- Takes one motor phase from the plug to a lead inside a servo motor. Three a motor, 30,000 a year.
- Plug: its socket takes a round pin of 1.5 mm, with the tip 5.7 mm above the datum, which is the face that the connector stands on.
- Plastic is moulded round the contact from 1.3 mm below the datum to 1.8 mm above it. Plugging must not push it through.
- Lead: stranded, 0.75 mm², soldered from below, with 5 mm of depth under the datum.
- The next phase's contact is 4.75 mm away, centre to centre, and 2.6 mm of surface must stay between them where they leave the plastic.
- 7.4 A continuously, 30 A for a second, 95 °C around it.

A small round pin with steps, needed by the ten thousand, suits cold heading from wire: no chips, and a smooth surface for plating. Brass C260 flows well and conducts well enough, as 7.4 A in a 1.5 mm pin is 4.2 A/mm².

The pin has a tapered tip to find its socket. A collar, 2.7 across and 0.8 thick, lies wholly inside the plastic and takes the push of the plug. Below it the barrel is 2.1 mm: with 4.75 between centres that leaves 2.65 to the next phase, just over what is asked.

The barrel ends 4.5 below the datum in a solder cup of 1.3 mm bore and 3 deep, which takes the strands and stops just short of the plastic. The wall round the cup still has more section than the pin. After tumbling, 3 µm of silver keeps the contact resistance low.

The model, in CadQuery:

```python
"""Power contact."""

import cadquery as cq

PIN_TIP = 5.7
TIP, PIN, COLLAR, BARREL, CUP, DEPTH = PIN_TIP, 1.5, 2.7, 2.1, 1.3, 3  # tip, pin, collar, barrel, solder cup and its depth
PIN_TAIL, COLLAR_AT, COLLAR_T = -4.5, 0.1, 0.8

result = (
    cq.Workplane("XY", origin=(0, 0, PIN_TAIL))
    .circle(BARREL / 2)
    .extrude(COLLAR_AT - PIN_TAIL)
    .faces(">Z")
    .workplane()
    .circle(COLLAR / 2)
    .extrude(COLLAR_T)
    .faces(">Z")
    .workplane()
    .circle(PIN / 2)
    .extrude(TIP - COLLAR_AT - COLLAR_T)
    .faces(">Z")
    .edges()
    .chamfer(PIN / 2, PIN / 4)
    .faces("<Z")
    .workplane()
    .hole(CUP, DEPTH)
)

# The chamfer's long leg runs down the pin, so the tip is drawn as a revolved profile.
top = COLLAR_AT + COLLAR_T
result = (
    cq.Workplane("XZ")
    .polyline(
        [
            (0, TIP),
            (PIN / 4, TIP),
            (PIN / 2, TIP - PIN / 2),
            (PIN / 2, top),
            (COLLAR / 2, top),
            (COLLAR / 2, COLLAR_AT),
            (BARREL / 2, COLLAR_AT),
            (BARREL / 2, PIN_TAIL),
            (CUP / 2, PIN_TAIL),
            (CUP / 2, PIN_TAIL + DEPTH),
            (0, PIN_TAIL + DEPTH),
        ]
    )
    .close()
    .revolve(360, (0, 0), (0, 1))
)
```
